- Carries one driven wheel of a six-wheel robot and swings about a fore-and-aft hinge. Datum: the hinge axis.
- Hinge: two flanged ball bearings, 5 × 9 × 3 mm, flange 10.2 × 0.6 mm, between bracket legs 34.2 mm apart.
- Gearmotor: front face 54 mm out, axis 7 mm down, 25 mm across, its can reaching back to 2 mm from the hinge axis. It has two M3 threads 17 mm apart fore and aft, and a 7 mm boss. It must go in from below.
- Shock: an M2.5 pin 49 mm out and 11 mm up, through a ball 8.8 mm long that must be clamped. It pushes outward and down, 33° to 43° below the arm's line, with 21 N standing and 37 N at the bump stop.
- The tyre starts 58.5 mm out and carries 12.3 N, with up to 13.6 N of thrust.
- 30,000 a year.

Hinge, motor face and shock pin can all come from one blank: a U whose web is the motor face and whose cheeks run back to the hinge. At 30,000 a year a progressive die pays for its four bends. The material is 2 mm aluminium 5052-H32.

The cheeks are 28 mm apart, 1.5 mm clear of the motor on each side, and open below so that it can come in. They are 18 mm deep and sweep up to the hinge, leaving about 4.5 mm of metal round the bearing seats. The seats are reamed in line after bending, with a coined lead-in on the inside, where the flanges sit.

Above the motor a tongue rises from the web and folds back into a fork, 9 mm wide inside, for the shock. Its neck is 4 mm wide, narrower than the flat between the ears' bends, so they fold freely. The shock's line runs through this neck, which keeps its bending small.

The web's outer face is 56 mm out, 2.5 mm short of the tyre.

The part in CadQuery (millimetres):

```python
"""Swing arm."""

import cadquery as cq
from math import atan2, cos, sin, tan

SHEET = 2
BEND_R = 2
M3_CLOSE = 3.2
M25_CLEAR = 2.6
ARM_GAP, ARM_L, ARM_DEPTH = 28, 56, 18
ARM_KNEE, ARM_DIP, ARM_SWEEP_R, ARM_END_R = 18, 5, 70, 8.5
ARM_TOP = ARM_DEPTH / 2 - ARM_DIP
MOTOR_DROP = 7
EYE_U, EYE_W, EAR_R = 49, 11, 4  # the lower shock pin
TONGUE_NECK = 2  # half the width of the neck under the arm's fork, which lies on the shock's line
BEARING_D = 9
BEARING_SEAT, LEAD_IN = BEARING_D - 0.01, 0.3  # N7; the cheek is trapped between the flange inside and the bracket's leg outside
FORK_GAP = 9
MOTOR_SCREW_X = 8.5
BOSS_HOLE = 7.2


def outline(corners):
    """A sketch from corners (x, y) or (x, y, radius)."""
    sketch = cq.Sketch().polygon([c[:2] for c in [*corners, corners[0]]])
    for x, y, radius in (c for c in corners if len(c) == 3):
        sketch = sketch.reset().vertices(cq.selectors.NearestToPointSelector((x, y, 0))).fillet(radius)
    return sketch.reset()


def channel(gap, depth):
    """The section of a U: the web's outside on y = 0, the legs toward -y."""
    inner, outer = gap / 2, gap / 2 + SHEET
    return outline([(-outer, -depth), (-inner, -depth), (-inner, -SHEET, BEND_R), (inner, -SHEET, BEND_R),
                    (inner, -depth), (outer, -depth), (outer, 0, BEND_R + SHEET), (-outer, 0, BEND_R + SHEET)])


def cheek_corners():
    """The arm's side (y, z) between its two corners at the motor face: a band that sweeps up to the hinge."""
    slope, half = atan2(ARM_DIP, ARM_KNEE), ARM_DEPTH / 2
    end = [(-half * cos(slope) + s * half * sin(slope), half * sin(slope) + s * half * cos(slope), ARM_END_R) for s in (1, -1)]
    knee = [(ARM_KNEE + s * half * tan(slope / 2), s * half - ARM_DIP, ARM_SWEEP_R - s * half) for s in (1, -1)]
    return [knee[0], *end, knee[1]]


ear_low, ear_top, ear_end, flat = EYE_W - EAR_R, EYE_W + EAR_R, EYE_U - EAR_R, FORK_GAP / 2 - BEND_R
face = cq.Workplane("XZ", origin=(0, ARM_L, 0))

side = [(ARM_L, ARM_TOP), *cheek_corners(), (ARM_L, ARM_TOP - ARM_DEPTH)]
arm = (
    cq.Workplane("XY", origin=(0, ARM_L, -ARM_DEPTH))
    .placeSketch(channel(ARM_GAP, ARM_L + ARM_DEPTH))
    .extrude(2 * ARM_DEPTH)
    .intersect(cq.Workplane("YZ", origin=(-ARM_GAP, 0, 0)).placeSketch(outline(side)).extrude(2 * ARM_GAP))
)

neck = [(TONGUE_NECK + 2, ARM_TOP - 1), (TONGUE_NECK + 2, ARM_TOP), (TONGUE_NECK, ARM_TOP, 1),
        (TONGUE_NECK, ear_low, flat - TONGUE_NECK - 0.001), (flat, ear_low), (flat, ear_top)]
tongue = face.placeSketch(outline([*neck, *((-x, *rest) for x, *rest in neck[::-1])])).extrude(SHEET)

ear = [(ARM_L, ear_low), (ARM_L, ear_top), (ear_end, ear_top, EAR_R - 0.01), (ear_end, ear_low, EAR_R - 0.01)]
fork = (
    cq.Workplane("XY", origin=(0, ARM_L, ear_low))
    .placeSketch(channel(FORK_GAP, ARM_L - ear_end))
    .extrude(2 * EAR_R)
    .intersect(cq.Workplane("YZ", origin=(-FORK_GAP, 0, 0)).placeSketch(outline(ear)).extrude(2 * FORK_GAP))
    .cut(cq.Workplane("YZ", origin=(-FORK_GAP, EYE_U, EYE_W)).circle(M25_CLEAR / 2).extrude(2 * FORK_GAP))
)

arm = arm.union(tongue).union(fork)

# bearing seats, with a lead-in on the inside of each cheek
inside = ARM_GAP / 2 + SHEET / 2
arm = (
    arm.cut(cq.Workplane("YZ", origin=(-ARM_GAP, 0, 0)).circle(BEARING_SEAT / 2).extrude(2 * ARM_GAP))
    .edges(cq.selectors.BoxSelector((-inside, -1, -1), (inside, 1, 1)))
    .chamfer(LEAD_IN)
)

# motor boss and screws
boss = face.center(0, -MOTOR_DROP).circle(BOSS_HOLE / 2).extrude(SHEET)
screws = (
    face.pushPoints([(-MOTOR_SCREW_X, -MOTOR_DROP), (MOTOR_SCREW_X, -MOTOR_DROP)])
    .circle(M3_CLOSE / 2)
    .extrude(SHEET)
)
arm = arm.cut(boss).cut(screws)

result = arm
```
